Slit masks slide into a telescope's beam from one side and must stop in exactly the same place each time. Two of these parts, one along each side, carry the mask on a round table.

Datum: table top and centre; x is the direction of travel.

- Mask: 230 mm square, 4.76 mm thick, 1.1 kg; its underside runs 8.84 mm above the table.
- M5 threads in the table: x = ±95 mm, about 124 mm from the centre line.
- On one side, two M8 × 16 spring plungers at x = ±70 mm press on the mask's edge with 42 N together.
- An arm passes 33 mm above the table.
- The table's radius is 177 mm.
- A mask may arrive about 1 mm too high or too low.
- The surfaces should not reflect light.
- Two a year, preferably alike.

A grooved bar on each side carries the mask and leaves the beam free. It is milled from 6061-T6 plate, lying on its back, and anodised black.

The groove is 5.16 mm high, 0.4 mm more than the mask, and 5 mm deep. Over the last 10 mm at each mouth it widens by 1.5 mm up and down, to catch a mask that arrives off height. Both mouths are flared because the same bar, turned round, serves the other side.

For the same reason both bars have the two M8 threads at ±70 mm, although only one bar gets plungers. The threads run in from the back at the groove's height.

The bar is 210 mm long, 20 mm wide and 24 mm high. Two 5.5 mm holes run down through it, 14 mm behind the front face, and stay about 6 mm clear of the groove. M5 heads on top end 29 mm above the table, 4 mm under the passing arm.

CAD program (OpenSCAD, mm):

```openscad
// Mask guide. It is made lying on its back, with the groove up; y = 0 stands on the table.

$fn = 96;
eps = 0.01;

T_THICK = 25.4;
CLEAR_5 = 5.5;

FLOOR_AT = 315;
FOCUS_AT = 160;
WHEEL_T = T_THICK;
MASK_W = 230;
MASK_T = 4.76;
FOCUS_H = FLOOR_AT - FOCUS_AT;
STAGE_H = 116;
MASK_GROOVE = MASK_T + 0.4;
MASK_H = FOCUS_H - MASK_T;
MASK_EDGE = MASK_W / 2 - 5;
GUIDE_L = 210;
GUIDE_W = 20;
GUIDE_TOP = 24;
LEAD_IN = [10, 1.5];
GUIDE_SCREW_X = [-95, 95];
GUIDE_SCREW_Z = 14;
GROOVE_Y = MASK_H - 0.02 + MASK_GROOVE / 2 - STAGE_H - WHEEL_T;
PLUNGER_X = [-70, 70];
PLUNGER_D = 8;

// A groove along x, flared at both mouths.
module mask_groove(length, y) {
    end = length / 2;
    inner = end - LEAD_IN[0];
    half = MASK_GROOVE / 2;
    mouth = half + LEAD_IN[1];

    translate([0, y])
        polygon([
            [-end - eps, -mouth], [-end, -mouth], [-inner, -half],
            [inner, -half], [end, -mouth], [end + eps, -mouth],
            [end + eps, mouth], [end, mouth], [inner, half],
            [-inner, half], [-end, mouth], [-end - eps, mouth]
        ]);
}

drilled = true;

difference() {
    translate([-GUIDE_L / 2, 0, -GUIDE_W])
        cube([GUIDE_L, GUIDE_TOP, GUIDE_W]);

    groove_depth = MASK_W / 2 - MASK_EDGE + 0.02;
    translate([0, 0, -groove_depth])
        linear_extrude(groove_depth + eps)
            mask_groove(GUIDE_L, GROOVE_Y);

    if (drilled) {
        for (x = GUIDE_SCREW_X)
            translate([x, GUIDE_TOP + eps, -GUIDE_SCREW_Z])
                rotate([90, 0, 0])
                    cylinder(d = CLEAR_5, h = GUIDE_TOP + 2 * eps);

        for (x = PLUNGER_X)
            translate([x, GROOVE_Y, -GUIDE_W - eps])
                cylinder(d = PLUNGER_D, h = GUIDE_W + 2 * eps);
    }
}
```
